- Closes the top of a robot's camera pole and carries the tilting camera head, about 1 kg.
- Datum: the pole's top end and axis; x points forward.
- Pole: 31.75 mm tube with a 1.5 mm wall. One 5.5 mm hole in its right side, 12 mm below the top.
- Head bracket: 3.04 mm plate lying on the pole's end, with two countersunk M3 × 8 screws at x = 3, 6 mm to each side, and a cable hole at x = -6.5.
- Two leads, 4 and 3.5 mm thick, pass down to a round socket. Its 7.9 mm body, 8 mm long, is bonded in from below and must seal.
- Load: 3.5 N m from the tilt drive.
- Rain; 40 a year.

The pole's wall is too thin to hold the bracket's screws, so a solid plug takes them. It is turned from 6061 to 28.5 mm, which slides into the 28.75 mm bore, and is 28 mm long so that it can't rock. One M5 screw through the pole's side draws it against the wall and stops it from turning or lifting out.

An 8 mm hole runs right through at x = -6.5. It passes both leads side by side and takes the socket's body at its lower end. Set off the axis, it also stays clear of the M5 thread, which enters 11 mm from the side.

The two M3 threads are 7 mm deep and end above the M5. With 3.5 N m tipping the head forward, each M3 screw pulls with about 140 N. The plug is anodised against the weather.

The part in build123d (millimetres):

```python
"""Pole plug."""

from collections import namedtuple
from functools import cache
from build123d import *

CLEARANCE = {3: 3.4, 4: 4.5, 5: 5.5, 6: 6.6, 8: 9}
SUNK_HEAD = 2.24  # ISO 10642 head over thread diameter
X, Y, Z = Vector(1, 0, 0), Vector(0, 1, 0), Vector(0, 0, 1)
Holes = namedtuple("Holes", "kind size spots way depth", defaults=((0, 0, -1), None))
Round = namedtuple("Round", "outside inside chamfer", defaults=(None, 0.5))


def at_height(z, points):
    return [(x, y, z) for x, y in points]


UPPER_POLE_D = 31.75
UPPER_POLE_WALL = 1.5
PLUG_LENGTH = 28
PLUG_SCREW = 12
PLUG_TOP_SCREWS = [(3, -6), (3, 6)]
PLUG_CABLE = (-6.5, 0)
PLUG_BORE = 8
POLE_PLUG = Round([-PLUG_LENGTH, (UPPER_POLE_D - 2 * UPPER_POLE_WALL - 0.25, 0)])


def spot(origin, z_dir=Z, x_dir=None):
    """The place at origin whose z points along z_dir."""
    z_dir = Vector(z_dir)
    return Location(Plane(Vector(origin), x_dir or (X if abs(z_dir.X) < 0.9 else Y), z_dir))


def drill(patterns):
    """Cuts hole patterns into the part being built. A blind hole ends flat."""
    for holes in patterns:
        size = CLEARANCE[holes.size] if holes.kind in ("clear", "sunk") else holes.size
        with Locations(*[spot(mouth, -Vector(holes.way)) for mouth in holes.spots]):
            if holes.kind == "sunk":
                CounterSinkHole(size / 2, SUNK_HEAD * holes.size / 2, holes.depth, 90)
            else:
                Hole(size / 2, holes.depth)


def outline(points, radius=0, plane=Plane.XY):
    """A sketch through the corner points, with rounded corners."""
    with BuildSketch(plane) as sketch:
        with BuildLine():
            Polyline(*points, close=True)
        make_face()
        if radius:
            fillet(sketch.vertices(), radius)
    return sketch.sketch


def stepped(steps, chamfer, outside):
    """The (r, z) corners of a stepped outline, with every edge that stands out chamfered."""
    way, z, points = (1 if outside else -1), steps[0], []
    radii = [d / 2 for d, _ in steps[1:]]
    for k, (r, (_, end)) in enumerate(zip(radii, steps[1:])):
        before, after = (min(chamfer, way * (r - radii[j]) / 2) if 0 <= j < len(radii) else chamfer for j in (k - 1, k + 1))
        before, after = (min(c, (end - z) / 3) for c in (before, after))
        points += [(r - way * before, z), (r, z + before)] if before > 0 else [(r, z)]
        points += [(r, end - after), (r - way * after, end)] if after > 0 else [(r, end)]
        z = end
    return points


def half_section(piece):
    """The sketch that is revolved about z into a turned piece."""
    outer = stepped(piece.outside, piece.chamfer, True)
    inner = stepped(piece.inside, piece.chamfer, False) if piece.inside else [(0, outer[0][1]), (0, outer[-1][1])]
    return outline(outer + inner[::-1], plane=Plane.XZ)


def turned(piece, holes=()):
    with BuildPart() as part:
        revolve(half_section(piece), Axis.Z)
        drill(holes)
    return part.part


POLE_PLUG_HOLES = [
    Holes("plain", PLUG_BORE, at_height(0, [PLUG_CABLE]), depth=PLUG_LENGTH), Holes("tap", 3, at_height(0, PLUG_TOP_SCREWS), depth=7),
    Holes("tap", 5, [(0, -POLE_PLUG.outside[1][0] / 2, -PLUG_SCREW)], (0, 1, 0), 11),
]


@cache
def make_pole_plug():
    return turned(POLE_PLUG, POLE_PLUG_HOLES)


result = make_pole_plug()
```
